An embedded computer rides on the metal deck of a field robot, and needs something soft between them to take the buzz of lugged tyres.

- Computer: base 105 x 105 mm, 0.7 kg, 30 W, cooled by its own fan and fins. It has four M4 threads, 8 mm deep, on an 80 mm square about its centre.
- Deck: 4 mm sheet with 4.5 mm holes on the same square. M4 x 20 screws come up from below into the computer.
- Tyres: 30 lugs round each, in two staggered rows; they turn at up to 58 rpm.
- The part must not bind on the screws.
- Dust, sun and some wet; 20 a year.

The buzz sets the softness. Thirty lugs at 58 rpm make 29 Hz. A flat EPDM pad 10 mm thick, shaped like the computer's base with a quarter of it cut out, would have about 8,000 mm² of rubber. Even soft EPDM, at 1.5 MPa, gives a spring of 1.5 x 8,000 / 10 = 1,200 N/mm, on which 0.7 kg swings at about 210 Hz, so the buzz would go through whole. Screws straight from deck to computer would carry it past any pad.

So the computer stands on four captive bushes of well-damped gel, one at each screw, of about 1 N/mm each. They sag 1.7 mm or a little more and swing at 12 Hz, which cuts the buzz at full speed to about a third; near 24 rpm it meets their own 12 Hz, and there only the damping holds it down. Sideways the gel in the deck's hole is thin and firmer, and takes less. The computer's leads need slack, or they carry the buzz past the gel.

The model is one bush. Above the deck it is 15 mm across and 10 high. It bears on 98 mm² of deck and 144 mm² of computer, 121 on average, so the gel needs a modulus of 1 x 10 / 121 = 0.08 MPa, measured at 10 to 30 Hz, as gel is stiffer when shaken than under a still load. Silicone gel comes that soft and stands sun and wet, and one small split mould casts the 80 a year. The computer cools itself, so no heat has to pass down.

A neck passes through the deck to a 4 mm collar below, which is soft enough to be squeezed through the hole. A steel sleeve, 6 mm outside and 18 long, stands loose in the 6.5 mm bore, with a 12 mm washer under it. The screw draws computer, sleeve and washer hard together, with threadlocker, and never squeezes the gel. At rest the washer hangs 1.7 mm clear of the collar, which only catches the computer when it bounces. The washer is wider than the deck's hole, so the computer stays on even if the gel tears.

This asks two things of the neighbours. The deck's designer is asked to open the four holes from 4.5 to 10 mm. The screws must be M4 x 25 in place of M4 x 20: 1 mm for the washer, 18 for the sleeve and 6 in the computer's thread.

The model, in OpenSCAD:

```openscad
// Computer bush, one of four: soft silicone gel, with the deck's top face at z = 0.

$fn = 96;

deck_t = 4;
deck_hole_d = 10;
bush_d = 15;
bush_h = 10;
collar_h = 4;  // the collar lies under the deck
bore = 6.5;    // loose on a 6 mm sleeve

difference() {
    rotate_extrude()
        polygon([
            [0, -deck_t - collar_h],
            [bush_d / 2, -deck_t - collar_h],
            [bush_d / 2, -deck_t],
            [deck_hole_d / 2, -deck_t],
            [deck_hole_d / 2, 0],
            [bush_d / 2, 0],
            [bush_d / 2, bush_h],
            [0, bush_h]
        ]);
    cylinder(d = bore, h = 4 * bush_h, center = true);
}
```
